The cage holds the main seat of a cartridge valve and guides its poppet. All depths are measured down from the adapter ledge on which the cage's upper end seats.

- Adapter: ledge open to 11.7 across; M15 x 1 from 2 to 8 deep; plain bore 15.85 from 8 to 12.2, where the cage must seal with a 1 mm O-ring. Tightened to 15 Nm.
- Manifold: nose bore 15.87, sealed by an O-ring 12.42 x 1.78 between two back-up rings 1.14 thick. The nose must end 27 to 31 deep.
- Poppet: 10.97 across from 1.5 to 13 deep, then 9.8. A 45 degree cone on its nose must seat at 9 across, 21.5 deep. It lifts 2.5 and has a feed orifice in its side at 14 deep.
- Port 2 oil surrounds the cage between nose seal and adapter: 50 l/min must pass to the nose with little loss.
- 207 bar either way, which can pull 4.1 kN on the thread.
- 10,000 pieces a year.

A metal seat that must stay tight under repeated closing needs to be hard, while the thread should stay tough. So the cage is turned from 16MnCr5 and case-hardened short of its thread. Outside, bore and seat are then ground.

The seat is the sharp edge of the 9 mm nose bore. Around it a 12 mm gallery, 5.8 mm high, spreads the oil and lets the grinding wheel run out of the 11 mm bore. Six 4 mm ports give 75 mm², or 11 m/s at 50 l/min, and they also take the pin spanner. Three 1.3 mm holes higher up open beside the poppet's feed orifice.

The nose groove is 4.4 mm wide for the ring and both back-ups, and 13.1 mm across, which squeezes the cord by 22%. The ring through the six ports is the weakest: 15.8 over 12 mm less the holes leaves about 37 mm², so 4.1 kN makes 111 MPa at most.

CAD program (FreeCAD, mm):

```python
"""Cage. Heights run up from the nose end; the upper end, at CAGE_L, seats on the adapter ledge."""

import math

import FreeCAD as App
import Part
from FreeCAD import Vector

EDGE = 0.3  # broken edges
ROOT = 0.5  # radius in the loaded corners of hardened pieces
CAGE_THREAD_D = 15
CAGE_D, NOSE_CHAMFER = 15.8, 0.5
NOSE_GROOVE_D, NOSE_GROOVE_Z, NOSE_GROOVE_W = 13.1, 1.3, 4.4
PORTS, PORT_D, PORT_Z, PORT_ANGLE = 6, 4, 10.7, 45
FEEDS, FEED_D, FEED_Z, FEED_ANGLE = 3, 1.3, 15.7, 90
CAGE_L, CAGE_BORE, SEAT_D, SEAT_Z = 29.5, 11, 9, 8
GALLERY_D, GALLERY_W = 12, 5.8
CAGE_SEAL_D, CAGE_SEAL_Z, SEAL_W = 14.2, 18.5, 1.4
CAGE_RELIEF_D, CAGE_RELIEF_Z, RELIEF_W = 13.6, 21, 2

thread_z = CAGE_RELIEF_Z + RELIEF_W
lead = (CAGE_THREAD_D - CAGE_RELIEF_D) / 2

# (diameter, height) corners, from one end of the gallery's root radius round to the other
corners = [
    (GALLERY_D - 2 * ROOT, SEAT_Z), (SEAT_D, SEAT_Z), (SEAT_D, EDGE),
    (SEAT_D + 2 * EDGE, 0), (CAGE_D - 2 * NOSE_CHAMFER, 0), (CAGE_D, NOSE_CHAMFER),
    (CAGE_D, NOSE_GROOVE_Z), (NOSE_GROOVE_D, NOSE_GROOVE_Z),
    (NOSE_GROOVE_D, NOSE_GROOVE_Z + NOSE_GROOVE_W), (CAGE_D, NOSE_GROOVE_Z + NOSE_GROOVE_W),
    (CAGE_D, CAGE_SEAL_Z), (CAGE_SEAL_D, CAGE_SEAL_Z),
    (CAGE_SEAL_D, CAGE_SEAL_Z + SEAL_W), (CAGE_D, CAGE_SEAL_Z + SEAL_W),
    (CAGE_D, CAGE_RELIEF_Z - (CAGE_D - CAGE_THREAD_D) / 2), (CAGE_THREAD_D, CAGE_RELIEF_Z), (CAGE_RELIEF_D, CAGE_RELIEF_Z),
    (CAGE_RELIEF_D, thread_z), (CAGE_THREAD_D, thread_z), (CAGE_THREAD_D, CAGE_L - lead), (CAGE_RELIEF_D, CAGE_L),
    (CAGE_BORE + 2 * EDGE, CAGE_L), (CAGE_BORE, CAGE_L - 3 * EDGE),
    (CAGE_BORE, SEAT_Z + GALLERY_W), (GALLERY_D, SEAT_Z + GALLERY_W - ROOT), (GALLERY_D, SEAT_Z + ROOT),
]
points = [Vector(d / 2, 0, z) for d, z in corners]
root_mid = Vector(GALLERY_D / 2 - ROOT + ROOT * math.sqrt(0.5), 0, SEAT_Z + ROOT - ROOT * math.sqrt(0.5))
root = Part.Arc(points[-1], root_mid, points[0]).toShape()
profile = Part.Wire(Part.makePolygon(points).Edges + [root])
cage = Part.Face(profile).revolve(Vector(0, 0, 0), Vector(0, 0, 1), 360)

holes = []
for count, d, z, angle in (PORTS, PORT_D, PORT_Z, PORT_ANGLE), (FEEDS, FEED_D, FEED_Z, FEED_ANGLE):
    for i in range(count):
        a = math.radians(angle + i * 360 / count)
        holes.append(Part.makeCylinder(d / 2, CAGE_D, Vector(0, 0, z), Vector(math.cos(a), math.sin(a), 0)))

result = cage.cut(holes)
Part.show(result)
```
